A pivot shaft steps from 40 mm down to a 30.01 mm bearing seat, with a 3 mm root radius at the step. The inner ring of a taper roller bearing must stand 10 mm from that shoulder, and a 40 × 55 × 7 lip seal has to run in the space between. Design the piece that fills this space: it locates the ring, gives the seal its track and passes up to 11 kN of thrust from shoulder to ring. The shaft rocks slowly through up to 80° in dusty indoor air. Assembly is by hand, from the bearing end of the shaft. Yearly need: 240.

The shoulder, ring and seal set a length of 10 mm and an outside diameter of 40 mm, held to h9 for the lip. The free question is how to sit square on a shoulder that has a 3 mm radius in its corner.

I open the bore at that end with a 45° cone, from 37.03 mm at the face to 30.03 mm at 3.5 mm depth, ±0.2 mm. It bridges the radius, so the shaft keeps its full fillet where stress concentrates. The remaining face, 37 to 40 mm, has 180 mm²; 11 kN gives 61 MPa.

A cone 3 mm deep would clear the radius by only 0.01 mm. A shaft radius of 3.2 mm, which general tolerances allow, would then lift the sleeve off the shoulder. The smallest cone I allow, 3.3 mm, still clears that radius by 0.1 mm.

The bore is 30.03 mm H8, so the sleeve slides on by hand. A 0.5 mm chamfer at the bearing end leads the seal's lip on. I turn it from 42CrMo4 bar supplied hardened and tempered. That is about 30 HRC, too soft under a lip that picks up dust, where seal makers ask for 55 HRC. So the turned sleeve is gas-nitrided to at least 600 HV, about 55 HRC, and its bore and outside diameter are held to their limits after that.

The part in FreeCAD (millimetres):

```python
"""Seal sleeve."""

import FreeCAD as App
import Part
from FreeCAD import Vector

TAPER_BORE = 30
SLEEVE_L, SLEEVE_BORE, SHAFT_ROOT_R = 10, TAPER_BORE + 0.03, 3  # the seal's sleeve bridges the root radius of the shaft
SLEEVE_CONE = SHAFT_ROOT_R + 0.5  # wide and deep, within 0.2; the root radius may reach 3.2
NECK_D = 40
CHAMFER = 0.5


def half_section(points):
    """The face of a turned piece, from (diameter, z) points."""
    corners = [Vector(d / 2, 0, z) for d, z in points]
    return Part.Face(Part.makePolygon(corners + corners[:1]))


sleeve = half_section([(SLEEVE_BORE + 2 * SLEEVE_CONE, 0), (NECK_D, 0), (NECK_D, SLEEVE_L - CHAMFER), (NECK_D - 2 * CHAMFER, SLEEVE_L), (SLEEVE_BORE, SLEEVE_L), (SLEEVE_BORE, SLEEVE_CONE)]).revolve(Vector(0, 0, 0), Vector(0, 0, 1), 360)

result = sleeve
Part.show(result)
```
